At each end of a vacuum header, one fitting has to join the tube, a foot and a screwed closure. The tube is 22 mm outside with a 1.5 mm wall and is welded to the inner end. Taking the foot's inner face as zero and outward as positive, the foot is a 5 mm plate with a 24.3 mm hole narrowed to 21.3 mm between two flats, followed by an M24 × 1.5 nut 11 mm thick. The closure has a G3/8 thread on a 12 mm shank; behind its head lies an undercut 14.3 mm across and 3.15 mm long with an O-ring of 2 mm cord. The foot must not turn. Filtrate and full vacuum inside, 180 °C when sterilised; 1,600 a year.

I turn it from 32 mm hexagon bar in 316L, which leaves a shoulder for the foot and a grip for a spanner without extra work.

The stud is 17.5 mm long: 5 for the foot, 11 for the nut and 1.5 over. Two flats milled 21 mm apart key the foot with 0.3 mm of play.

Inside, a 17.5 mm counterbore surrounds the closure's undercut. The gap is (17.5 - 14.3)/2 = 1.6 mm, so the 2 mm cord is squeezed by 20%. The mouth opens to 18.4 mm to lead the ring in. The wall there is thinnest at the flats, (21 - 18.4)/2 = 1.3 mm.

The inner end is a 22 mm neck, 6 mm long, with a 19 mm bore. It matches the tube for a square butt weld and keeps the seam 6 mm clear of the hexagon. From there the bore tapers to the thread's core, so there is no step at the weld.

CAD program (build123d, mm):

```python
"""End boss."""

from math import radians, tan
from build123d import *

TUBE_D = 22
TUBE_WALL = 1.5
BOSS_AF, BOSS_HEX, BOSS_NECK, BOSS_STUD = 32, 9, 6, 17.5
STUD_D = 24
STUD_AF = 21
PORT_D = 16.662
PORT_CORE = 15.25
PORT_DEPTH = 15
GLAND_D = 17.5
GLAND_L = 3.2
GLAND_MOUTH = 18.4
GLAND_LEAD = 0.8
UP = (Align.CENTER, Align.CENTER, Align.MIN)


def outline(corners, mirrored=False):
    """A sketch from (x, y) or rounded (x, y, radius) corners; mirrored: they are its half on one side of x."""
    corners = corners + [(x, -y, *radius) for x, y, *radius in corners[::-1]] * mirrored
    with BuildSketch() as shape:
        add(Face(Wire.make_polygon([corner[:2] for corner in corners])))
        for x, y, radius in [corner for corner in corners if len(corner) == 3]:
            fillet(shape.vertices().sort_by_distance((x, y, 0))[0], radius)
    return shape.sketch


def turned(corners):
    """A body of revolution about z from (diameter, z) or rounded (diameter, z, radius) corners."""
    with BuildPart() as body:
        with BuildSketch(Plane.XZ):
            add(outline([(d / 2, *rest) for d, *rest in corners]))
        revolve(axis=Axis.Z)
    return body.part


def hexagon_outline(af, z0, z1):
    """The turned outline of a hexagon: both faces chamfered at 30 degrees."""
    face, corners = af - 1, af * 1.2
    drop = (corners - face) / 2 * tan(radians(30))
    return [(face, z0), (corners, z0 + drop), (corners, z1 - drop), (face, z1)]


def hexagon(af, z0, z1):
    with BuildPart() as body:
        with BuildSketch(Plane.XY.offset(z0)):
            RegularPolygon(af / 2, 6, major_radius=False)
        extrude(amount=z1 - z0)
        add(turned([(0, z0), *hexagon_outline(af, z0, z1), (0, z1)]), mode=Mode.INTERSECT)
    return body.part


BOSS_END = -BOSS_HEX - BOSS_NECK
BOSS_INNER = [(TUBE_D, BOSS_END), (TUBE_D, -BOSS_HEX)]
BOSS_OUTER = [(STUD_D - 2, BOSS_STUD), (STUD_D, BOSS_STUD - 1), (STUD_D, 0)]
BOSS_TAPER = [(TUBE_D - 2 * TUBE_WALL, BOSS_END), (PORT_CORE, -BOSS_HEX / 2)]  # meets the tube's bore without a step
GLAND = [(GLAND_MOUTH, BOSS_STUD), (GLAND_D, BOSS_STUD - GLAND_LEAD), (GLAND_D, BOSS_STUD - GLAND_L), (PORT_CORE, BOSS_STUD - GLAND_L - (GLAND_D - PORT_CORE) / 2)]

with BuildPart() as boss:
    add(turned([(0, BOSS_END), *BOSS_INNER, *BOSS_OUTER[::-1], (0, BOSS_STUD)]))
    add(hexagon(BOSS_AF, -BOSS_HEX, 0))
    add(turned([(0, BOSS_END), *BOSS_TAPER, *GLAND[::-1], (0, BOSS_STUD)]), mode=Mode.SUBTRACT)
    with Locations((0, 0, BOSS_STUD)):
        Hole(PORT_D / 2, PORT_DEPTH)
    with GridLocations(0, STUD_AF + STUD_D, 1, 2):
        Box(STUD_D, STUD_D, BOSS_STUD, align=UP, mode=Mode.SUBTRACT)

result = boss.part
```
